In our orbital shaker this plate links three cranks and carries the tray round a 19 mm circle without turning. Origin: on the crank pattern's line of symmetry, 63 mm from the lone pin towards the other two, on the plate's underside; mm.

The crank pins stand at (63,0), (-22,78), (-22,-78), each in a 6201 bearing (32 x 10) at z=4 to 14. Seats must lie within 0.03. Their end screws, with 18 mm washers, are undone from above. Cranks and pulley turn below z=-3.

The tray rests at z=29 on (±62,66) and (±62,-94), with M4 screws sealed by 7 x 1.5 O-rings. On the way up, a fixed panel at z=24 has a 44 mm hole round each place. An M4 earth screw goes at (40,96).

The fixed motor, mid-orbit at (-76,0), is 81 over its brush caps along y, with lugs reaching 56 out at 0, 120 and 240 degrees. It must lift out at any moment.

Expect 22 kg x 6.5 m/s² = 143 N sideways, and some upward pull. Each kilogram here pulls 12.8 N at 350 rpm. Yearly need: 1,000.

Every kilogram of this plate shakes the machine, so it should be light, yet it needs bosses and tall posts. A sand casting in A356 aluminium gives both. The three seats are bored in one set-up, because the cranks bind if their spacing is off.

The plate is 8 mm thick, with 46 mm bosses. Each boss is bored from below and keeps a 4 mm ledge on top, so the plate's weight rests on solid metal. A circlip groove under the bearing takes the upward pull.

The posts are 18 mm across at the top and 18.4 mm at the fixed panel. On a 19 mm circle that leaves 3.3 mm all round in the 44 mm holes. If one post took the whole side load, its root would see 32 x 143 x 21 / (π x 19.5³) = 4 MPa. A recess 1.15 mm deep in each top squeezes the O-ring.

One side has a bay 104 mm wide. The brush caps need 81 mm and the orbit 19 mm, so the motor comes out at any position.

The part in build123d (millimetres):

```python
"""Moving plate."""

import math
from build123d import *

UP = (Align.CENTER, Align.CENTER, Align.MIN)
FLIP = Rot(180, 0, 0)


def four(x, y):
    return [(-x, -y), (x, -y), (x, y), (-x, y)]


TRAY_Z = 157
ORBIT_Y = -6
DRIVE_Y = 8
CRANKS = [(63, 0), (-22, 78), (-22, -78)]  # the first is driven
BEARING_D = 32
BEARING_W = 10
SEAT_D = BEARING_D - 0.02  # N7: the load runs round the outer rings
LEDGE_D, LEDGE_T, SEAT_RIM, BORE_GROOVE_D, BORE_GROOVE_W = 27, 4, 4, 33.7, 1.3  # DIN 472 32 x 1.2
UPPER_Z = 132
DRAFT = 2
CAST_R = 3
TRAY_POST_D = 18
PLATE_OUTLINE = [(92, 24), (76, 108), (-76, 108), (-76, 52), (-44, 52), (-6, 20)]  # one half; the motor lifts out through its bay
PLATE_T, BOSS_D, PLATE_Z, BOSS_H, PLATE_EARTH = 8, 46, UPPER_Z - SEAT_RIM, SEAT_RIM + BEARING_W + LEDGE_T, (40, 96)
TRAY_POSTS = four(62, 80)  # from the tray's middle
PLATE_POSTS = [(x, y + ORBIT_Y - DRIVE_Y) for x, y in TRAY_POSTS]
TAP_DEEP, DRILL_DEEP = 12, 16
SEAL_SEAT = 10.2
SEAL_DEEP = 1.15


def turned(*points):
    """A solid of revolution about z from its (radius, z) outline."""
    with BuildPart() as solid:
        with BuildSketch(Plane.XZ):
            Polygon(*points, align=None)
        revolve(axis=Axis.Z)
    return solid.part


def casting(half, thickness, boss_d, boss_h, posts, post_d, post_h, under=0):
    """A drafted plate with three bearing bosses and some posts; under is stock on its underside."""
    lean = math.tan(math.radians(DRAFT))
    with BuildPart() as cast:
        with BuildSketch(Plane.XY.offset(thickness)) as outline:
            Polygon(*half, *[(x, -y) for x, y in reversed(half)], align=None)
            fillet(outline.vertices(), 15)
        extrude(amount=-thickness - under, taper=-DRAFT)
        for places, d, h in ((CRANKS, boss_d, boss_h), (posts, post_d, post_h)):
            with Locations(*[(x, y, thickness) for x, y in places]):
                Cone(d / 2 + (h - thickness) * lean, d / 2, h - thickness, align=UP)
        deck = cast.faces().filter_by(Plane.XY).group_by(Axis.Z)[1][0]
        fillet([e for wire in deck.inner_wires() for e in wire.edges()], CAST_R)
    return cast.part


def seat(bearings):
    """Room for a stack of bearings on their ledge at z = 0, with the groove of their circlip."""
    top = bearings * BEARING_W
    return turned((0, -LEDGE_T), (LEDGE_D / 2, -LEDGE_T), (LEDGE_D / 2, 0), (SEAT_D / 2, 0), (SEAT_D / 2, top), (BORE_GROOVE_D / 2, top),
                  (BORE_GROOVE_D / 2, top + BORE_GROOVE_W), (SEAT_D / 2, top + BORE_GROOVE_W), (SEAT_D / 2, top + SEAT_RIM - 0.5),
                  (BEARING_D / 2 + 0.5, top + SEAT_RIM), (0, top + SEAT_RIM))


def plate_casting(stock=0):
    return casting(PLATE_OUTLINE, PLATE_T, BOSS_D, BOSS_H + stock, PLATE_POSTS, TRAY_POST_D, TRAY_Z - PLATE_Z + stock, stock)


with BuildPart() as plate:
    add(plate_casting())
    with Locations(*[Pos(x, y, BOSS_H - LEDGE_T) * FLIP for x, y in CRANKS]):  # the ledges lie on the bearings
        add(seat(1), mode=Mode.SUBTRACT)
    with Locations(*[(x, y, TRAY_Z - PLATE_Z) for x, y in PLATE_POSTS]):
        CounterBoreHole(4 / 2, SEAL_SEAT / 2, SEAL_DEEP, TAP_DEEP)
        Hole(3.3 / 2, DRILL_DEEP)
    with Locations(PLATE_EARTH):
        Hole(4 / 2)

result = plate.part
```
